Busbars in a fanless switchgear lineup are cooled by air that rises out through slots in the roof. This part keeps dropped screws and dirt from falling through them onto live copper, without holding the air back.

- Datum: middle of the slot field, on the roof's top face; mm.
- Slots: 22, each 100 x 10, within x ±215, y ±50. Their open area is about 21,500 mm².
- The part stands on the steel roof plate, which ends at x ±278.9, and stays there for good.
- Two of the M6 x 16 flange bolts that hold the roof plate down are at x ±235, y -87. They are put in from above when this part is already on the roof.
- It carries only its own weight.
- Indoor air; things fall straight down.
- Each of the lineup's three sections has one, so 600 are needed a year.

What falls comes straight down and the air can leave sideways, so a raised flat lid with open sides does both jobs. It is 3 mm S235, laser cut and folded, then welded to the roof by its legs.

- **Cover:** 530 x 175 mm. It overlaps the slot field by 50 mm at the ends and 37.5 mm along the sides.
- **Height:** the underside stands 48 mm above the roof. The open sides then give (2 × 530 + 2 × 175 - 4 × 12) × 48 = 65,000 mm², three times the slots' area, so the lid is not the narrowest place in the air's way. The two roof bolts stand half under the lid's edge at y -87.5. With their heads they are 16 + 6.6 = 22.6 mm long, so they go in under the lid, but they must be tightened with a flat spanner from that side: a socket from above would meet the lid.
- **Legs:** four strips, 12 mm wide, are part of the same sheet and block little air. They bend down just outside the lid's ends, so the bends need no relief cuts in its edge. Their outer faces are at x ±272.5, 6 mm inside the roof's edge.

The part in build123d (millimetres):

```python
"""Bus vent lid. It stands over the roof's opening on four legs."""

from math import atan2, cos, degrees, radians, sin
from build123d import *

FRAME_T = 3
LID_W = 530
LID_D = 175
LID_H = 51
LID_LEG_W, LID_LEG_Y = 12, 38


def polar(centre, radius, angle):
    return centre[0] + radius * cos(radians(angle)), centre[1] + radius * sin(radians(angle))


def bearing(a, b):
    return degrees(atan2(b[1] - a[1], b[0] - a[0]))


def level(z=0):
    """Sketch in (x, y); extrudes upward."""
    return Plane.XY.offset(z)


def contour(points, mode=Mode.ADD):
    """A closed outline; a third number rounds that corner."""
    corners = [p[:2] for p in points]
    area = sum(a[0] * b[1] - a[1] * b[0] for a, b in zip(corners, corners[1:] + corners[:1]))
    face = Face(Wire.make_polygon(corners if area > 0 else corners[::-1]))
    for u, v, radius in (p for p in points if len(p) == 3):
        face = face.fillet_2d(radius, [face.vertices().sort_by_distance((u, v, 0))[0]])
    add(face, mode=mode)


def folded(points, t, radius=None):
    """The section of sheet of thickness t, bent along this centre line; the inside radius is t unless given."""
    radius = radius or t
    ways = [bearing(a, b) for a, b in zip(points, points[1:])]
    left, right = [], []
    for point, before, after in zip(points, ways[:1] + ways, ways + ways[-1:]):
        turn = (after - before + 180) % 360 - 180
        for edge, hand in ((left, 1), (right, -1)):
            corner = polar(point, t / 2 / cos(radians(turn / 2)), before + turn / 2 + 90 * hand)
            edge.append((*corner, radius if turn * hand > 0 else radius + t) if turn else corner)
    contour(left + right[::-1])


def channel(width, depth, t):
    """A U section, its back on the sketch's first axis; a negative depth opens it the other way."""
    u, v = (width - t) / 2, t / 2 if depth > 0 else -t / 2
    folded([(-u, depth), (-u, v), (u, v), (u, depth)], t)


with BuildPart() as part:
    with BuildSketch(level(LID_H)):
        RectangleRounded(LID_W, LID_D, 3)
    extrude(amount=-FRAME_T)
    for y in (-LID_LEG_Y, LID_LEG_Y):
        with BuildSketch(Plane((0, y, LID_H), (1, 0, 0), (0, -1, 0))):
            channel(LID_W + 5 * FRAME_T, -LID_H, FRAME_T)
        extrude(amount=LID_LEG_W / 2, both=True)

result = part.part
```
